Design the bar that carries a fighting robot's striker motor ahead of its deck. Distances run forward from its first screw.
- It hangs under a block by M3 screws at 0 and 10 mm.
- The motor lies across its top, the shaft's line at 80 mm. The can's lower flat has two dents, 6.5 mm long across the bar, 2.2 mm wide and 0.7 mm deep. They are at 76.5 and 83.5 mm, centred 1.2 mm left of the centre line.
- A 10 mm wide metal band over the motor is drawn down by M3 screws at 60 and 100 mm, and lies on the bar up to 114.5 mm.
- All screws enter from below, and their heads, 5.6 x 2.4 mm, may not stick out.
- The motor shakes with 1.3 N and may neither slide nor turn.
- The tip takes sideways shoves of 2.1 N.
- 10,000 a year.

ABS is strong enough here. A 2.1 N shove at the tip bends the bar with about 225 N mm at the second screw, where the cored section of some 50 mm³ sees 4.5 MPa. The bar is moulded 10 mm wide, 4 mm thick and 122 mm long, so that it carries the band to its end.

Twelve holes at 10 mm pitch cover all four screws. Each has a pocket below, 2.6 mm deep, which cores the bar to a 1.4 mm web; nine of them also sink a screw head. Between the motor's two screws the band pulls the bar up against the can, so the three pockets there are only 4.2 mm wide instead of 7.2. That leaves side walls of 2.9 mm.

Clamping alone could let the motor creep as it shakes. Two pips, 0.6 mm high, stand in the can's dents with 0.1 mm of play on each side.

The model, in build123d:

```python
"""Boom strip."""

from build123d import *

PITCH = 10  # construction grid
DRAFT = 0.5
DECK_HOLES = 9
FRONT_ROW = -(DECK_HOLES - 1) * PITCH / 2
CELLS, STRIP_W, STRIP_T, STRIP_HOLE = 12, 10, 4, 3.3
CELL_R = 1.3
CELL_EDGE_R = 0.5
POCKET_W, STRIP_WEB = 7.2, 1.4
HEAD_POCKET = 6.2
CLAMP_POCKET_W = 4.2  # between the motor's two screws the boom has thick walls, since the strap draws against it
BOOM_NOSE = 2  # the boom ends so far beyond its last cell
DENT_X = 3.5
DENT_AT = 8.2
DENT_L = 6.5
DENT_W = 2.2
CLAMP_SPAN = 4 * PITCH
REAR_HOLES = 7
BOOM_ROOT = FRONT_ROW - PITCH
STRIKER_Y = BOOM_ROOT - (REAR_HOLES - 1) * PITCH - CLAMP_SPAN / 2
STRIKER_X = -7  # the can's front
PIP_H, PIP_PLAY = 0.6, 0.2  # two pips of the boom stand in the can's dents, so that it can neither slide nor turn


def circles(places, d, z):
    with BuildSketch(Plane.XY.offset(z)) as sketch:
        with Locations(*places):
            Circle(d / 2)
    return sketch.sketch


def drafted(sketch, rise, angle=DRAFT):
    """A level sketch drawn up or down by rise, narrowing by its draft."""
    prisms = []
    for face in sketch.faces():
        with BuildPart() as prism:
            extrude(face, abs(rise), dir=(0, 0, rise))
            draft(prism.faces() - prism.faces().filter_by(Plane.XY), Plane(face.center(), z_dir=(0, 0, rise)), angle)
        prisms += prism.solids()
    return Part(prisms)


STRIP_CELLS = [(n * PITCH, 0) for n in range(CELLS)]


def strip_hollows(cells, length, width, floor_r):
    """The holes of some cells of a strip, each with a pocket below that cores the strip out."""
    with BuildPart() as hollows:
        with BuildSketch():
            with Locations(*cells):
                RectangleRounded(length, width, 0.8)
        extrude(amount=STRIP_T - STRIP_WEB, taper=2 * DRAFT)
        fillet(hollows.edges().group_by(Axis.Z)[-1], floor_r)
        extrude(circles(cells, STRIP_HOLE, 0), STRIP_T)
    return hollows.part


motor = BOOM_ROOT - STRIKER_Y
clamped = [cell for cell in STRIP_CELLS if abs(cell[0] - motor) < CLAMP_SPAN / 2]
with BuildSketch(Plane.XY.offset(STRIP_T)) as pips:
    with Locations(*[(motor + x, STRIKER_X + DENT_AT) for x in (-DENT_X, DENT_X)]):
        SlotOverall(DENT_L - PIP_PLAY, DENT_W - PIP_PLAY, rotation=90)
with BuildPart() as strip:
    with BuildSketch():
        with Locations(((CELLS - 1) * PITCH / 2 + BOOM_NOSE / 2, 0)):
            RectangleRounded(CELLS * PITCH + BOOM_NOSE, STRIP_W, CELL_R)
    extrude(amount=STRIP_T, taper=2 * DRAFT)
    fillet(strip.edges().group_by(Axis.Z)[-1], CELL_EDGE_R)
    add(strip_hollows([cell for cell in STRIP_CELLS if cell not in clamped], HEAD_POCKET, POCKET_W, 0.25), mode=Mode.SUBTRACT)
    add(strip_hollows(clamped, HEAD_POCKET, CLAMP_POCKET_W, 0.25), mode=Mode.SUBTRACT)
    add(drafted(pips.sketch, PIP_H, 10))

result = strip.part
```
